- Seals a flat steel cover, 657 x 352, to the flanged opening of a battery housing; IP55.
- Datum: centre of the cover. The smaller of the two openings it serves is 610 x 320, the larger 625 x 320.
- Standoffs of 7.1 diameter hold cover and flange 2.8 apart. M4 screws pass through them.
- Standoffs at y = +168: x = -294, -174, -54, 66, 186, 306; at y = -168 the same with opposite signs.
- Standoffs at x = +320.5: y = -50 and 62; at x = -320.5: y = 50 and -62.
- Thin sheet on both sides, so the closing force must stay low.
- 120,000 a year, -10 to +50 °C.

Thin sheet bows between screws 120 mm apart, so the seal must be soft and thick enough to follow it. I use closed-cell EPDM sponge, 4.5 mm thick. In the 2.8 mm gap it is squeezed by 38%. At 25 kPa for a quarter's squeeze, its 30,600 mm² push with about 0.8 kN, and somewhat more at 38%. Shared by sixteen screws, that is some 50 N each at the lower figure.

The ring follows the cover's edge and is 16 mm wide, which just reaches the larger opening. The standoffs stand in the middle of this band. Their holes are 7.5 mm, so the foam slips over them and still leaves 4.2 mm on each side. It is cut as one closed ring on a steel-rule die: there is no joint to leak, and all sixteen holes come in the same stroke. The hole pattern repeats after half a turn, so it fits either way round.

CAD program (CadQuery, mm):

```python
"""Lid gasket."""

import cadquery as cq

STANDOFF_D = {3: 4.2, 4: 7.1}
LID_L, LID_W, GASKET_W, GASKET_T = 657, 352, 16, 4.5
LID_SCREW_PITCH, LID_END_PITCH, LID_STAGGER = 120, 112, 6  # each row is shifted by the stagger, so that where two such covers lie face to face, their screw heads miss each other
LID_SCREW_X, LID_SCREW_Y = (LID_L - GASKET_W) / 2, (LID_W - GASKET_W) / 2
LID_ROW = [LID_STAGGER + k * LID_SCREW_PITCH / 2 for k in range(-5, 6, 2)]
LID_END_ROW = [LID_STAGGER + k * LID_END_PITCH / 2 for k in (-1, 1)]
LID_SCREWS = [(s * x, s * LID_SCREW_Y) for s in (1, -1) for x in LID_ROW] + [(s * LID_SCREW_X, s * y) for s in (1, -1) for y in LID_END_ROW]


def flat_ring(length, width, band, r, t):
    """A die-cut gasket by its outer sizes."""
    outer = cq.Workplane("XY").rect(length, width).extrude(t).edges("|Z").fillet(r)
    inner = (
        cq.Workplane("XY")
        .rect(length - 2 * band, width - 2 * band)
        .extrude(t)
        .edges("|Z")
        .fillet(max(r - band, 2))
    )
    return outer.cut(inner)


def make_lid_gasket():
    return (
        flat_ring(LID_L, LID_W, GASKET_W, 4, GASKET_T)
        .faces(">Z")
        .workplane(origin=(0, 0, 0))
        .pushPoints(LID_SCREWS)
        .hole(STANDOFF_D[4] + 0.4)
    )


result = make_lid_gasket()
```
